- A guard at the front of a tug's frame, over a ballast block and the castor beneath it. Carts and shoes knock against it.
- Datum: floor below the drive axle, centre line; x rearward, z up.
- Joins the frame's flat front wall at x = −95.
- The ballast block reaches forward from that wall to x = −238, is 120 wide, and lies between z = 100 and 140. It slides in from the front.
- The castor swivels about x = −197. Its wheel's top is at z = 80 and sweeps a radius of 49 mm.
- The hitch's pin head, 35 mm across, comes down to z = 155 above it, at x = −153. Slots in the wall let the hitch be set up to 2 mm lower or 8 mm higher. Play in the screw holes and the pin's keeper can let the head down 1.5 mm more.
- The tug tips forward until the castor, normally 30 mm clear, touches the floor.
- Dry indoor floors; 500 a year.

The block must enter from the front and the castor from below, so the guard is a channel, open at both. It is 6 mm S235 plate, laser-cut, bent twice and welded to the front wall, then coated with the frame.

Outside it is 135 mm wide, which leaves 1.5 mm on each side of the 120 mm block. Its top is at z = 154, 1 mm under the pin head at the hitch's normal height, and its underside clears the block by 8 mm. With the hitch at the bottom of its slots, though, the head comes to z = 153, 1 mm below the channel's top, and with all the play to z = 151.5. So the top has a 45 mm hole on the centre line at x = −153, cut with the blank, which leaves 5 mm around the head. The channel ends at x = −245, 7 mm beyond the block, so at the block's height a knock from ahead meets the channel first. The castor's wheel lies lower and, swivelled forward, reaches as far ahead as the channel, so a low knock meets the wheel.

The sides come down to z = 83 at the wall and rise to 97 at the front. They stay above the castor's wheel, and the front edge keeps about 60 mm from the floor when the tug is tipped. Two tapped M8 holes in the top are spare.

CAD program (OpenSCAD, mm):

```openscad
// Nose.

$fn = 96;

PLATE = 6;
BEND_R = 8;  // inside radius
FRONT_X = -95;
NOSE_X = -245;
NOSE_W = 135;
NOSE_TOP = 154;
PIN_X = -153;
PIN_HOLE = 45;  // 5 mm around the hitch's pin head

FRONT_Z = 83;  // lower edge at the front
NOSE_Z = 97;   // lower edge at the nose
HOLE_DEPTH = 12;
eps = 0.01;

// cross-section with rounded top corners
module section(width, bottom, top, r) {
    hull() {
        for (side = [-1, 1])
            translate([side * (width / 2 - r), top - r])
                circle(r = r);
        translate([-width / 2, bottom])
            square([width, 1]);
    }
}

// bent plate, open below and at both ends
module channel() {
    translate([NOSE_X - eps, 0, 0])
        rotate([90, 0, 90])
            linear_extrude(height = FRONT_X - NOSE_X + 2 * eps)
                difference() {
                    section(NOSE_W, FRONT_Z - 1, NOSE_TOP, BEND_R + PLATE);
                    section(NOSE_W - 2 * PLATE, FRONT_Z - 2, NOSE_TOP - PLATE, BEND_R);
                }
}

// side view with the sloping lower edge
module side_profile() {
    rotate([90, 0, 0])
        linear_extrude(height = NOSE_W + 2, center = true)
            polygon([
                [NOSE_X, NOSE_Z],
                [FRONT_X, FRONT_Z],
                [FRONT_X, NOSE_TOP + 1],
                [NOSE_X, NOSE_TOP + 1]
            ]);
}

module top_hole(pos, d) {
    translate([pos[0], pos[1], NOSE_TOP - HOLE_DEPTH])
        cylinder(d = d, h = HOLE_DEPTH + eps);
}

module nose() {
    difference() {
        intersection() {
            channel();
            side_profile();
        }

        // spare threads under the hitch
        for (pos = [[-144, 34], [-175, -34]])
            top_hole(pos, 8);

        // room for the pin head when the hitch is set low
        top_hole([PIN_X, 0], PIN_HOLE);
    }
}

nose();
```
